Wet fingers will press the keys of an aquarium pump's controller, and drips must not get in round keys or lamps. This layer seals the face. Positions are from the face's middle.

- Recess: 59.4 x 83.4 mm, outer corners 5 mm, 0.25 mm deep. Its upper left part, left of x = 8 and above y = 5.5, is left out for a dial; the inner corner is a 19.5 mm arc about (−11.5, 25), and the two ends of that cut are rounded by 2 mm.
- A black sheet 0.15 mm thick, with holes at keys and lamps, goes on top and must end flush.
- 17 lamps shine through holes of 2.4 mm.
- Three sprung keys move 0.25 mm; the layer must yield over them for years. Round them the recess's floor is sunk a further 0.45 mm, over a field of 24 x 40.8 mm about (−11.5, −17.6) and along the keys' arms. There the layer lies free, and touches only a 2.4 mm plunger on each key.
- 30,000 a year.

Any hole would be a way in for water, so the film has none. Lamps shine through it and keys are pressed through it.

It is clear self-adhesive polyester (PET), 0.1 mm thick. With the 0.15 mm black sheet it fills the recess exactly. At that thickness, and free over the sunk field, it bends over a 0.25 mm stroke with little force, and PET stands repeated flexing well.

The outline follows the recess with 0.15 mm of play all round, so it can be laid in by hand without riding up on the edge. The corners stay rounded, which keeps them from lifting and suits a steel-rule die. A flat blank with no openings needs only that one cut and no register with the keys or lamps.

The model, in CadQuery:

```python
"""Window film. Clear, unbroken and self-adhesive: it shuts the lamps' windows and the keys against drips. A key takes 2 to 3 N."""

import cadquery as cq

CASE_W = 67.4
CASE_L = 91.4
CASE_R = 9
FACE_MARGIN = 4
FILM = 0.1
FILM_PLAY = 0.15
KNOB_AT = (-11.5, 25)
DIAL_R = 19.5


def case_plate(inset=0):
    return (
        cq.Workplane("XY")
        .rect(CASE_W - 2 * inset, CASE_L - 2 * inset)
        .extrude(FILM)
        .edges("|Z")
        .fillet(CASE_R - inset)
    )


def face_plate(inset=0):
    """The recess's outline less an inset, as a plate; it leaves the dial free."""
    x = KNOB_AT[0] + DIAL_R + inset
    y = KNOB_AT[1] - DIAL_R - inset
    dial = (
        cq.Workplane("XY")
        .center(x - CASE_W / 2, y + CASE_W / 2)
        .rect(CASE_W, CASE_W)
        .extrude(FILM)
        .edges("|Z")
        .fillet(DIAL_R + inset)
    )
    top_corner = (x, CASE_L / 2 - FACE_MARGIN - inset, FILM / 2)
    left_corner = (-CASE_W / 2 + FACE_MARGIN + inset, y, FILM / 2)
    return (
        case_plate(FACE_MARGIN + inset)
        .cut(dial)
        .edges(cq.selectors.NearestToPointSelector(top_corner) + cq.selectors.NearestToPointSelector(left_corner))
        .fillet(2 - inset)
    )


result = face_plate(FILM_PLAY)
```
